Four screws and a dowel hold a gripper on a robot's flange, but nothing centres it yet. Add a small piece that does, and that stays with the gripper when it is taken off.

Take the joint between flange and gripper plate as datum. On the flange's side is a round recess, 31.5 mm H7 and 6 mm deep. On the gripper's side is an aluminium plate, 10 mm thick, with a reamed 24 mm hole on the same axis. The two faces must touch fully when screwed up, and nothing may stand out below the plate.

The screws carry the load, so this piece only locates. Grippers are changed by students, many times over. We need 300 a year.

Two round seats on one axis ask for a stepped ring, turned so that both diameters run true to each other. C45 resists the knocks of frequent changes better than the plate's aluminium would.

The lower part is 24.04 mm across, a press fit in the plate, so the ring stays with the gripper. The head is 31.48 mm, which slides into the recess with 0.02 mm of play. The step between them rests on the plate and sets the depth when the ring is pressed in.

Both ends stop short. The head is 5 mm high in a 6 mm recess, so the flange closes on the plate and not on the ring. The press seat is 9 mm long in a 10 mm plate, so nothing shows below. Both outer ends are chamfered by 0.8 mm to lead in. A 16 mm bore runs through.

The model, in build123d:

```python
"""Centring ring."""

import math
from typing import NamedTuple
from build123d import *

PITCH = {3: 0.5, 4: 0.7, 5: 0.8, 6: 1, 8: 1.25, 10: 1.5, 12: 1.75, 14: 1.5, 16: 2, 20: 1.5, 30: 1.5}
CLEAR = {3: 3.4, 4: 4.5, 5: 5.5, 6: 6.6, 8: 9, 10: 11, 12: 13.5, 16: 18}
TAP_DRILL = {3: 2.5, 4: 3.3, 5: 4.2, 6: 5, 8: 6.8, 10: 8.5, 12: 10.2, 14: 12.5, 16: 14}
DRILL_POINT = 140


class Holes(NamedTuple):
    """Like holes whose mouths lie in a face: drilled, reamed or tapped (d is then the thread)."""
    face: Plane
    points: list
    d: float
    depth: float
    kind: str = "drill"
    blind: bool = False
    spot: tuple = None      # diameter and height of a counterbore or spot face above the mouths
    point: float = DRILL_POINT

    @property
    def drilled(self):
        """Depth of the drill's full diameter."""
        spare = {"tap": 3 * PITCH.get(self.d, 0), "ream": 0.52, "drill": 0}[self.kind]
        return self.depth + spare * self.blind

    def places(self, lift=0):
        return [self.face.location * Pos(x, y, lift) for x, y in self.points]

    def passing(self, face, depth, spot=None):
        """The clearance holes for these threads, in the piece that is screwed on."""
        return Holes(face, self.points, CLEAR[self.d], depth, spot=spot)

    def threads(self):
        return [{"male": False, "d": self.d, "pitch": PITCH[self.d], "from": list(a.position), "to": list(b.position)}
                for a, b in zip(self.places(), self.places(-self.depth))]


class Seat(NamedTuple):
    """A stepped bore under a face. Steps: diameter, depth, and the lead-in at its mouth (0 where nothing fits)."""
    face: Plane
    steps: list


PLAY = 0.02                                     # of pilots and slip fits, off the shaft
TIGHT = 0.04
FLANGE_RECESS_D = 31.5
FLANGE_RECESS = 6
GRIPPER_T = 10
RING_D, RING_BORE = 24, 16


def turned(profile, face=Plane.XY):
    """A solid of revolution about the face's normal, from (radius, height) corners."""
    with BuildPart() as solid:
        with BuildSketch(Plane.XZ):
            with BuildLine():
                Polyline(*[p for p, q in zip(profile, profile[1:] + profile[:1]) if math.dist(p, q) > 1e-6], close=True)
            make_face()
        revolve(axis=Axis.Z)
    return face.location * solid.part


def hole_cutters(holes):
    r = holes.d / 2
    core = TAP_DRILL[holes.d] / 2 if holes.kind == "tap" else r - 0.1 * (holes.kind == "ream")
    mouth = [(0, holes.spot[1] + 2), (holes.spot[0] / 2, holes.spot[1] + 2), (holes.spot[0] / 2, 0), (r, 0)] if holes.spot else [(0, 0.5), (r, 0.5)]
    if not holes.blind:
        end = [(r, -holes.depth - 1), (0, -holes.depth - 1)]
    else:
        end = [(r, -holes.depth)] + [(core, -holes.depth), (core, -holes.drilled)] * (core < r)
        end.append((0, -holes.drilled - core / math.tan(math.radians(holes.point / 2))))
    cutter = turned(mouth + end)
    return [place * cutter for place in holes.places()]


def seat_cutter(seat):
    profile, top = [(0, 0)], 0
    for d, depth, lead in seat.steps:
        profile += [(d / 2 + lead, -top), (d / 2, -top - lead)] if lead else [(d / 2, -top)]
        profile.append((d / 2, -depth))
        top = depth
    return turned(profile + [(0, -top)], seat.face)


def machine(*features):
    """Cuts seats and holes from the piece in hand."""
    seats = [seat_cutter(feature) for feature in features if isinstance(feature, Seat)]
    holes = [cutter for feature in features if isinstance(feature, Holes) for cutter in hole_cutters(feature)]
    add(seats + holes, mode=Mode.SUBTRACT)


def stepped(steps, start=0):
    """Half the outline of a turned face, from (diameter, height of its end, chamfer on its exposed corners)."""
    points, z = [], start
    for k, (d, end, c) in enumerate(steps):
        r = d / 2
        before, after = (steps[j][0] if 0 <= j < len(steps) else 0 for j in (k - 1, k + 1))
        points += [(r - c, z), (r, z + c)] if c and before < d else [(r, z)]
        points += [(r, end - c), (r - c, end)] if c and after < d else [(r, end)]
        z = end
    return points


def bored(steps, start=0):
    """The same for a bore."""
    return [(100 - r, z) for r, z in stepped([(200 - d, end, c) for d, end, c in steps], start)]


def round_piece(outside, inside=None):
    """A solid of revolution between two outlines that both rise along z."""
    return turned(outside + (inside[::-1] if inside else [(0, outside[-1][1]), (0, outside[0][1])]))


def shaft(outside, inside=None, *holes):
    with BuildPart() as piece:
        add(round_piece(outside, inside))
        machine(*holes)
    return piece.part


RING_OUTSIDE = stepped([(RING_D + TIGHT, 0, 0.8), (FLANGE_RECESS_D - PLAY, FLANGE_RECESS - 1, 0.8)], 1 - GRIPPER_T)
RING_INSIDE = bored([(RING_BORE, FLANGE_RECESS - 1, 0)], 1 - GRIPPER_T)

result = shaft(RING_OUTSIDE, RING_INSIDE)
```
